The shaft of a directly driven drone rotor: it centres the propeller and holds the rotor down against 147 N of lift at up to 4800 rpm. The 4.8 N m of torque doesn't go through it, as propeller and motor bell are screwed together.

Taking the bell's top face as zero, down negative:
- The bell is 9 mm thick at its 11.975 mm bore, which has a 0.4 mm chamfer at the top, and is pressed on from below.
- The propeller's hub sits on the top face, bored 20.06 mm, 8 mm thick.
- Two 12 x 28 x 8 bearings lie at -9 to -17 and -31.6 to -39.6, with a spacer between the inner rings.
- An M5 x 10 screw with a 1 mm washer, 15 mm across, clamps the lower inner ring from below.

The motor is open to rain and air. We need 720 a year.

Lift pulls the bell upward, so the shaft has a head that the bell pushes against; the press fit doesn't have to carry the thrust. The head is 20 mm across and 3 mm high, and doubles as the propeller's pilot with 0.06 mm of play.

Below it the shaft is one plain diameter, 12.005 mm, ground over its length. That is a light press in the bearings and 0.03 mm of interference in the bell. The grinding wheel may leave a radius of up to 0.3 mm under the head, which the chamfer of the bell's bore clears. A 1 mm lead-in at the foot starts the bearings.

The shaft ends at -39.1, 0.5 mm short of the lower bearing's face, so that the washer clamps the ring and not the shaft's end. A gap of 0.2 mm would be too little: each bearing may be 0.12 mm narrower than its 8 mm, and the two together could leave the shaft's end 0.04 mm proud, with the rings and the bell unclamped. The 0.5 mm leaves 0.26 mm for errors in the lengths of shaft, bell and spacer, each of which is to be kept within 0.05 mm. The M5 thread is 12 mm deep, and the screw uses 8.5 mm of it.

It is turned, drilled and tapped from 420 stainless bar, which grinds well and resists the rain that the open motor lets in.

The part in CadQuery (millimetres):

```python
"""Motor shaft, head up; z = 0 lies 48 mm below the bell's top face."""

import cadquery as cq

TAP_DRILL = {2.5: 2.05, 3: 2.5, 4: 3.3, 5: 4.2}
SHAFT_D = 12
JOURNAL_D = SHAFT_D + 0.005
STEM_FOOT = 7
WAVE_H = 1.4
LOWER_BEARING_Z = STEM_FOOT + WAVE_H
BELL_TOP = 48
PILOT_D = 20
PILOT_H = 3

SHAFT_END, SHAFT_TAP = LOWER_BEARING_Z + 0.5, 12  # clear of the washer even with two narrow bearings
SHAFT_OUTSIDE = [
    (SHAFT_D / 2 - 0.5, SHAFT_END),
    (JOURNAL_D / 2, SHAFT_END + 1),
    (JOURNAL_D / 2, BELL_TOP),
    (PILOT_D / 2, BELL_TOP),
    (PILOT_D / 2, BELL_TOP + PILOT_H - 0.5),
    (PILOT_D / 2 - 0.5, BELL_TOP + PILOT_H),
]

hole = [
    (0, SHAFT_END + SHAFT_TAP + 4.2),
    (TAP_DRILL[5] / 2, SHAFT_END + SHAFT_TAP + 3),
    (TAP_DRILL[5] / 2, SHAFT_END + SHAFT_TAP),
    (2.5, SHAFT_END + SHAFT_TAP),
    (2.5, SHAFT_END),
]

shaft = (
    cq.Workplane("XZ")
    .polyline([*SHAFT_OUTSIDE, (0, BELL_TOP + PILOT_H), *hole])
    .close()
    .revolve(360, (0, 0, 0), (0, 1, 0))
)

result = shaft
```
